In a 400 V load bank, one phase's current climbs from the generator's cable lugs to two distribution bars, one at each end. This conductor carries half of it, to the bar at the left. Datum: x from the machine's middle, heights from the ground; all joints lie in one upright plane.

- Lugs: M12, centred on x = 250. The conductor ends at height 620. Bolts are 50 apart, at 20 and 60 above the end, with another pair at 140 to clamp a packer.
- Distribution bar: 100 high, 10 thick, centred on height 1,670. The lap is 50 long, x = -315 to -365, with two M12 bolts one above the other, 50 apart.
- Current transformer at heights 960 to 1,010: window 102 x 32, centred on x = 250 and shared by three equal thicknesses.
- 1,443 A continuously, at 2.5 A/mm² or less anywhere.
- 40 a year.

The transformer's window decides the section: 102 mm wide, and 32 mm for three thicknesses. A bar of 100 x 10 mm fits and carries 1,443 A at 1.44 A/mm². Where two bolt holes lie side by side, 730 mm² remain and the density is 1.98, still within the limit.

All joints lie in one plane, so the conductor can be a flat L: a leg from 620 up to 1,720, and an arm at the top that runs to x = -365. Two straight bars would waste less plate, but they need one more bolted joint in the full current, which can loosen and heat. I cut the L in one piece from 10 mm copper by laser, with no bend.

The eight holes are 13.5 mm for M12: six in the foot for lugs and packer, two at the lap. Corners have a radius of 5 mm. The bar is left bare, so its contact faces are brushed clean just before they are bolted.

The part in FreeCAD (millimetres):

```python
"""Left feed bar L1.

It is drawn lying flat: x runs from the machine's middle, y is the height from the ground, and z = 0 is the middle of its thickness.
"""

import FreeCAD as App
import Part
from FreeCAD import Vector

BAR_W = 100
BAR_T = 10
BAR_PITCH = 185
BAR_MID = 1485
PHASE_X, PHASE_Z = 250, BAR_MID + BAR_PITCH  # x of the lugs' middle, height of the distribution bar's middle
LAP_X, LAP = 340, 50
BAR_HOLE, BAR_HOLE_SPAN, BAR_END_HOLES = 13.5, 50, (20, 60)  # bar end 100
TERMINAL_Z = 620
PACKER_BOLT = 140


def row(count, pitch):
    return [pitch * (k - (count - 1) / 2) for k in range(count)]


def drill(shape, d, z0, z1, at):
    return shape.cut([Part.makeCylinder(d / 2, z1 - z0, Vector(x, y, z0)) for x, y in at])


def prism(points, start, end, r):
    """A polygon drawn along Z, with its corners rounded."""
    corners = [Vector(x, y, start) for x, y in points]
    outline = Part.makePolygon(corners + corners[:1])
    solid = Part.Face(outline).extrude(Vector(0, 0, end - start))
    upright = [e for e in solid.Edges if e.BoundBox.ZLength > (end - start) / 2]
    return solid.makeFillet(r, upright)


def terminal_holes(x=0, rows=(*BAR_END_HOLES, PACKER_BOLT)):
    """Bar end 100, and a further pair of holes for the bolts that clamp the packer."""
    return [(x + u, TERMINAL_Z + v) for u in row(2, BAR_HOLE_SPAN) for v in rows]


side = -1

near, far, end, half = PHASE_X + side * BAR_W / 2, PHASE_X - side * BAR_W / 2, side * (LAP_X + LAP / 2), BAR_W / 2
bar = prism([(far, TERMINAL_Z), (near, TERMINAL_Z), (near, PHASE_Z - half), (end, PHASE_Z - half), (end, PHASE_Z + half), (far, PHASE_Z + half)], -BAR_T / 2, BAR_T / 2, r=5)
bar = drill(bar, BAR_HOLE, -BAR_T, BAR_T, terminal_holes(PHASE_X))
bar = drill(bar, BAR_HOLE, -BAR_T, BAR_T, [(side * LAP_X, PHASE_Z + v) for v in row(2, BAR_HOLE_SPAN)])

result = bar
Part.show(result)
```
